This piece bolts a servo motor to its machine and carries the front bearing. Datum: mounting face, on the axis; z rearward, y up.
- Machine: pilot 110 h7, 6 mm high; four M8 bolts on a 145 mm circle at 45°; outline 130 mm square, corners inside a 165 mm circle.
- Frame: joint at z 12.5, bore 116 mm with a 1.5 mm O-ring; four M5 cap screws at x ±33.5, y ±58, heads below the mounting face.
- Bearing 62 x 16 mm, z 6 to 22: 650 N across, with up to 320 N forward or 196 N rearward.
- Shaft seal 40 x 7 mm, z -5.5 to 1.5.
- A retainer ring behind the bearing is drawn forward by four M4 screws from the front, on a 79 mm circle at 45°, over 1 mm sealing washers. Touching the bearing, its face lies at z 21. It must always clamp, without shims.
- Peak torque 28.5 N m; oil mist. 12,000 a year.

At 12,000 a year a die casting in A380 pays, with only seats, faces and holes machined. The die parts at the mounting face, so both sides can be hollowed: a 3.5 mm web joins the bearing's hub to the rim, with four ribs in front and four behind. Pockets 7 mm deep lighten the plate, while the metal at the M8 bolts keeps its full 12 mm.

The bearing sits in a 62.02 mm bore against a shoulder at z 6. The hub ends at z 20.75, which is 0.25 mm short of the retainer's face. The screws close this gap by springing the retainer, and that clamps the ring.

The M5 heads sink into counterbores 5.5 mm deep, with 7 mm of metal under them. Each M4 screw has a spot face for its sealing washer. The spigot carries the O-ring's groove; its floor lies 1.15 mm inside the frame's bore, so the cord is squeezed by 0.35 mm.

The part in CadQuery (millimetres):

```python
"""Front flange."""

import math
import cadquery as cq

CLEAR = {3: 3.4, 4: 4.5, 5: 5.5}
LEAD_IN = 0.5
STOCK = 0.6  # on the cast faces that are machined
DRAFT_OUT, DRAFT_IN = 1.5, 3
CAST_FILLET, FLOOR_FILLET = 1.5, 0.8
SIDE = 130
CORNER_D = 165
EAR_T = 12
MOUNT_PCD, MOUNT_HOLE, DEBURR = 145, 9, 0.2  # for M8 bolts on ISO 7092 washers
PILOT_D, PILOT_H = 110, 6  # h7
DISH_D, DISH_AT, SEAL_BOSS_D = 102, 0, 52  # hollow inside the pilot
WEB_AT, FRONT_HUB_D, FRONT_ROOM_D = 3.5, 71, 107
RIB_W = 3.5
FACE_POCKET_H, FACE_RIM, MOUNT_BOSS_D, TIE_BOSS_D = 7, 3, 15, 13  # pockets in the mounting face
SPIGOT_H, SPIGOT_PLAY = 5, 0.04
ORING_DEPTH = 1.15
ORING_GROOVE = 2
ORING_FROM = 1.2
FRAME_AT = 12.5
FRONT_BORE = 116
TIE_X, TIE_Y = 33.5, 58  # four M5 into the frame
TIE_SINK_D = 10
TIE_SINK = 5.5
BRACKET_NOTCH = 42.5
BRACKET_NOTCH_R = 11
BRACKET_CORNER_R = 1.5
SEAL_OD = 40
SEAL_W = 7
SEAL_AT = -5.5
SEAL_LIP_D = 35
SEAL_LIP_T = 1.5
FRONT_BEARING, FRONT_BEARING_AT, FRONT_SHOULDER_D = (30, 62, 16), 6, 56  # 6206
FRONT_BEARING_END = FRONT_BEARING_AT + FRONT_BEARING[2]
SEAT_PLAY = 0.02
RETAINER_PCD = 79
RETAINER_BOSS_D = 8
RETAINER_RECESS = 1
NIP = 0.25  # the screws spring the retainer by this much, onto the bosses, and so clamp the outer ring: 0.05 to 0.33 over the tolerances
SEAL_WASHER, SPOT_D = (4.2, 8, 1), 10  # DIN 7603, in a spot face under each of the retainer's screws: bore, outside, thickness
TIE_SPOTS = [(i * TIE_X, j * TIE_Y) for i in (-1, 1) for j in (-1, 1)]


def polar(radius, angle):
    return radius * math.cos(math.radians(angle)), radius * math.sin(math.radians(angle))


MOUNT_SPOTS = [polar(MOUNT_PCD / 2, 45 + 90 * k) for k in range(4)]
RETAINER_SPOTS = [polar(RETAINER_PCD / 2, 45 + 90 * k) for k in range(4)]


def revolved(points):
    """A closed outline of (radius, z), revolved about z."""
    return cq.Workplane("XZ").polyline(points).close().revolve(360, (0, 0, 0), (0, 1, 0))


def sharp_corners(face):
    """The vertices of a face at which its edges meet at an angle."""
    ends = [(edge.positionAt(end), edge.tangentAt(end)) for edge in face.Edges() for end in (0, 1)]

    def sharp(vertex):
        one, other = (way for point, way in ends if (point - vertex.Center()).Length < 1e-4)
        return one.cross(other).Length > 0.01

    return [vertex for vertex in face.Vertices() if sharp(vertex)]


def tapered(face, at, depth, angle):
    """A face, put at a height and extruded along z with a draft."""
    face = face.moved(cq.Location((0, 0, at)))
    return cq.Workplane(obj=cq.Solid.extrudeLinear(face, cq.Vector(0, 0, depth), angle))


def die_core(face, at, depth, angle):
    """The core for a cast pocket: it narrows from its mouth, that face, to a rounded floor; depth runs along z."""
    core = tapered(face, at, depth, angle)
    return core.faces(">Z" if depth > 0 else "<Z").edges().fillet(FLOOR_FILLET)


def spigot_line(d, root, way):
    """A spigot with its O-ring groove and lead-in, from its root to its end."""
    r, floor = (d - SPIGOT_PLAY) / 2, d / 2 - ORING_DEPTH
    line = [(r, 0), (r, ORING_FROM), (floor, ORING_FROM), (floor, ORING_FROM + ORING_GROOVE), (r, ORING_FROM + ORING_GROOVE), (r, SPIGOT_H - LEAD_IN), (r - LEAD_IN, SPIGOT_H)]
    return [(x, root + way * z) for x, z in line]


def notched_square(side, at, thickness, notch, inner_r, outer_r):
    """A square plate with a rounded recess at each corner."""
    return (
        cq.Workplane("XY", origin=(0, 0, at))
        .rect(side, 2 * notch)
        .extrude(thickness)
        .union(cq.Workplane("XY", origin=(0, 0, at)).rect(2 * notch, side).extrude(thickness))
        .edges("|Z")
        .filter(lambda e: abs(abs(e.Center().x) - abs(e.Center().y)) < 0.01)
        .fillet(inner_r)
        .edges("|Z")
        .filter(lambda e: max(abs(e.Center().x), abs(e.Center().y)) > side / 2 - 0.01)
        .fillet(outer_r)
    )


RETAINER_AT = FRONT_BEARING_END - RETAINER_RECESS
HUB_FACE = RETAINER_AT - NIP
SPOT_AT = DISH_AT + SEAL_WASHER[2]
SEAL_END = SEAL_AT + SEAL_W
FRONT_SEAT_R = (FRONT_BEARING[1] + SEAT_PLAY) / 2
FLANGE_SPIGOT = spigot_line(FRONT_BORE, FRAME_AT, 1)
FLANGE_SEAT = [(FRONT_SEAT_R + LEAD_IN, HUB_FACE), (FRONT_SEAT_R, HUB_FACE - LEAD_IN), (FRONT_SEAT_R, FRONT_BEARING_AT), (FRONT_SHOULDER_D / 2, FRONT_BEARING_AT), (FRONT_SHOULDER_D / 2, SEAL_END + SEAL_LIP_T), (SEAL_LIP_D / 2, SEAL_END + SEAL_LIP_T)]
FLANGE_PILOT = [(PILOT_D / 2, 0), (PILOT_D / 2, LEAD_IN - PILOT_H), (PILOT_D / 2 - LEAD_IN, -PILOT_H)]
FLANGE_SEAL = [(SEAL_OD / 2 + LEAD_IN, -PILOT_H), (SEAL_OD / 2, 2 * LEAD_IN - PILOT_H), (SEAL_OD / 2, SEAL_END), (SEAL_LIP_D / 2, SEAL_END)]


def face_cores():
    """What the die's front half leaves free in the plate: four pockets between the bosses, leads for the retainer's screws, and the other screws' holes."""
    mouths = (
        cq.Sketch()
        .rect(SIDE - 2 * FACE_RIM, SIDE - 2 * FACE_RIM)
        .circle(PILOT_D / 2 + FACE_RIM, mode="s")
        .push(MOUNT_SPOTS)
        .circle(MOUNT_BOSS_D / 2, mode="s")
        .reset()
    )
    for angle in (45, 135, 225, 315):
        mouths = mouths.push([polar(MOUNT_PCD / 2 + SIDE / 4, angle)]).rect(SIDE / 2, MOUNT_BOSS_D, angle, mode="s").reset()
    for x, y in TIE_SPOTS:
        angle = math.degrees(math.atan2(y, x))
        mouths = mouths.push([(x, y)]).circle(TIE_BOSS_D / 2, mode="s").reset()
        mouths = mouths.push([polar(math.hypot(x, y) - TIE_BOSS_D / 2, angle)]).rect(TIE_BOSS_D, 2 * RIB_W, angle, mode="s").reset()
    cores = [
        die_core(face.fillet2D(CAST_FILLET, sharp_corners(face)), -STOCK, FACE_POCKET_H + STOCK, DRAFT_IN)
        for face in mouths.clean()
    ]
    for spots, d, end in (
        (RETAINER_SPOTS, CLEAR[4], FACE_POCKET_H),
        (MOUNT_SPOTS, MOUNT_HOLE, EAR_T),
        (TIE_SPOTS, CLEAR[5], FRAME_AT + STOCK),
    ):
        cores.append(
            cq.Workplane("XY", origin=(0, 0, -STOCK))
            .pushPoints(spots)
            .circle(d / 2 - LEAD_IN / 2)
            .extrude(end + STOCK, taper=DRAFT_IN)
        )
    return cores


def flange_casting():
    """The front flange as it leaves the die, which parts at the mounting face."""
    plate = cq.Sketch().rect(SIDE, SIDE).circle(CORNER_D / 2, mode="i")
    casting = cq.Workplane("XY", origin=(0, 0, -STOCK)).placeSketch(plate).extrude(EAR_T + STOCK, taper=DRAFT_OUT / 2)
    # pad under the frame
    casting = casting.union(notched_square(SIDE - 0.5, EAR_T, FRAME_AT - EAR_T + STOCK, BRACKET_NOTCH, BRACKET_NOTCH_R, BRACKET_CORNER_R))
    casting = casting.union(
        cq.Workplane("XY", origin=(0, 0, FRAME_AT + STOCK)).circle(FRONT_BORE / 2 + STOCK).extrude(SPIGOT_H, taper=DRAFT_OUT)
    )
    casting = casting.union(
        cq.Workplane("XY", origin=(0, 0, -STOCK)).circle(PILOT_D / 2 + STOCK).extrude(-PILOT_H, taper=DRAFT_OUT)
    )
    for core in face_cores():
        casting = casting.cut(core)

    # four pockets between the ribs on each side
    dish = (
        cq.Sketch()
        .circle(DISH_D / 2)
        .circle(SEAL_BOSS_D / 2, mode="s")
        .rect(SIDE, RIB_W, 22.5, mode="s")
        .rect(SIDE, RIB_W, 112.5, mode="s")
        .clean()
    )
    for face in dish:
        mouth = face.fillet2D(2 * CAST_FILLET, sharp_corners(face))
        casting = casting.cut(die_core(mouth, -PILOT_H - STOCK, PILOT_H + STOCK + DISH_AT, 2 * DRAFT_IN))

    hub_at = FRAME_AT + SPIGOT_H + STOCK
    [hub] = (
        cq.Sketch()
        .circle(FRONT_HUB_D / 2)
        .rect(RETAINER_PCD, RETAINER_BOSS_D, 45)
        .rect(RETAINER_PCD, RETAINER_BOSS_D, 135)
        .push(RETAINER_SPOTS)
        .circle(RETAINER_BOSS_D / 2)
        .reset()
        .clean()
    )
    hub = hub.fillet2D(2, sharp_corners(hub))
    casting = casting.union(tapered(hub, hub_at, HUB_FACE - FRAME_AT - SPIGOT_H, DRAFT_IN))

    room = (
        cq.Sketch()
        .circle(FRONT_ROOM_D / 2)
        .face(hub.outerWire(), mode="s")
        .rect(SIDE, RIB_W, mode="s")
        .rect(RIB_W, SIDE, mode="s")
        .clean()
    )
    for face in room:
        mouth = face.fillet2D(2 * CAST_FILLET, sharp_corners(face))
        casting = casting.cut(die_core(mouth, hub_at, WEB_AT - hub_at, DRAFT_IN))

    bore = [(FRONT_BEARING[1] / 2 - 0.25, HUB_FACE + STOCK), (FRONT_BEARING[1] / 2 - 0.9, FRONT_BEARING_AT + STOCK), (FRONT_SHOULDER_D / 2 - 0.4, FRONT_BEARING_AT + STOCK), (FRONT_SHOULDER_D / 2 - STOCK, SEAL_END + SEAL_LIP_T + STOCK), (SEAL_LIP_D / 2 - 0.4, SEAL_END + SEAL_LIP_T + STOCK), (SEAL_LIP_D / 2 - STOCK, SEAL_END - STOCK), (SEAL_OD / 2 - 0.8, SEAL_END - STOCK), (SEAL_OD / 2 - 0.3, -PILOT_H - STOCK)]
    return casting.cut(revolved([(0, bore[0][1]), *bore, (0, bore[-1][1])]))


ledge = FRONT_ROOM_D / 2 - 2 * RIB_W
flange = flange_casting().cut(
    revolved([(SIDE, FRAME_AT), *FLANGE_SPIGOT, (ledge, FRAME_AT + SPIGOT_H), (ledge, HUB_FACE), *FLANGE_SEAT, *FLANGE_SEAL[::-1], *FLANGE_PILOT[::-1], (SIDE, 0), (SIDE, -SIDE), (0, -SIDE), (0, SIDE), (SIDE, SIDE)])
)
flange = (
    flange.copyWorkplane(cq.Workplane("XY", origin=(0, 0, EAR_T)))
    .pushPoints(MOUNT_SPOTS)
    .cskHole(MOUNT_HOLE, MOUNT_HOLE + 2 * DEBURR, 90, EAR_T)
)
flange = (
    flange.copyWorkplane(cq.Workplane(cq.Plane((0, 0, 0), (1, 0, 0), (0, 0, -1))))
    .pushPoints(TIE_SPOTS)
    .cboreHole(CLEAR[5], TIE_SINK_D, TIE_SINK, FRAME_AT)
)
flange = (
    flange.copyWorkplane(cq.Workplane(cq.Plane((0, 0, DISH_AT), (1, 0, 0), (0, 0, -1))))
    .pushPoints(RETAINER_SPOTS)
    .cboreHole(CLEAR[4], SPOT_D, SPOT_AT - DISH_AT, RETAINER_AT)
)

result = flange
```
